We need a layer between a quadcopter's flat metal deck and its battery, so that the pack neither slides nor chafes. 500 a year.

Datum is the deck's centre, y toward the tail. The deck is 243 mm long and 55 mm wide, with 58 mm at y = ±70, narrowing to 46 mm at y = ±80 and to 33 mm at its ends. The pack is 63 mm wide, lies from y = -76 to 43 and weighs 1.3 kg. A heavier pair of packs, 2.2 kg together, presses with 87 N at full thrust. Two 20 mm straps hold it, at y = -46 and 29.

Screw heads 5.7 mm wide and 1.65 mm high stand on the deck at (±14, ±117.5) and (±24.5, ±67.5). The pack must not touch them. A socket of 24 x 12 mm rises through the deck at y = 53. Keep the deck's openings free: two of 32 x 42 mm, corners 8 mm, at y = -40 and 10, and small holes near both ends.

The pad has to grip, cushion and keep the pack off the screw heads. Self-adhesive rubber sheet does all three, and a steel-rule die cuts the outline and every opening in one stroke.

Thickness follows from the heads: 3 mm of rubber leaves 1.35 mm above their 1.65 mm. Load does not matter much. About 3,500 mm2 lies under the pack, so even 87 N is only 0.025 MPa.

The sides run 26 mm from the centre line, inside the deck's edge and clear of the straps' bend. They step in to 20.5 mm at y = ±67.5, which clears the heads there by 1.1 mm, and the ends stop at ±113.5 mm for the same reason. The socket's hole is 27 x 15 mm, 1.5 mm clear all round, so a slightly misplaced pad does not foul it. The other openings repeat the deck's own. The outline's corners have radii of 2 mm or more, which a bent steel rule can follow.

The part in CadQuery (millimetres):

```python
"""Battery pad. The origin lies on the deck's upper face, 35 mm ahead of the deck's centre; y points to the tail."""

import cadquery as cq

DECK_MID = 35
DECK_STAR_Y, DECK_REAR_HOLE = -55, (12.5, 124)
PAD = 3
DECK_WINDOW = (32, 42)
DECK_WINDOW_YS = (-5, 45)
WINDOW_R = 8
SOCKET_Y = 88
SOCKET = (24, 12)
WAIST_X = 22.5


def pair(x, y):
    return [(-x, y), (x, y)]


def both_sides(half):
    """Corners at +x, and their mirror images."""
    return half + [(-x, y) for x, y in reversed(half)]


def at_waist(edge):
    return abs(abs(edge.Center().x) - WAIST_X) < 0.01


end = [(26, 60), (20.5, 63), (20.5, 72), (WAIST_X, 80), (WAIST_X, 107), (17, 113.5)]
half = [(x, DECK_MID - y) for x, y in reversed(end)] + [(x, DECK_MID + y) for x, y in end]
pad = cq.Workplane("XY").polyline(both_sides(half)).close().extrude(PAD)
pad = pad.edges("|Z").filter(lambda e: not at_waist(e)).fillet(2)
pad = pad.edges("|Z").filter(at_waist).fillet(4)

star = cq.Workplane("XY", origin=(0, DECK_STAR_Y, 0))
star_holes = star.polarArray(17, 135, 360, 2).circle(3.2).extrude(PAD)
star_slots = star.polarArray(17.5, 45, 360, 2).slot2D(14, 3).extrude(PAD)
rear_slots = cq.Workplane("XY").pushPoints(pair(*DECK_REAR_HOLE)).slot2D(6, 3.4, 45).extrude(PAD)
pad = pad.cut(star_holes).cut(star_slots).cut(rear_slots)

for y in DECK_WINDOW_YS:  # under the pack
    window = cq.Workplane("XY").center(0, y).rect(*DECK_WINDOW).extrude(PAD).edges("|Z").fillet(WINDOW_R)
    pad = pad.cut(window)

socket = (
    cq.Workplane("XY")
    .center(0, SOCKET_Y)
    .rect(SOCKET[0] + 3, SOCKET[1] + 3)
    .extrude(PAD)
    .edges("|Z")
    .fillet(4)
)

result = pad.cut(socket)
```
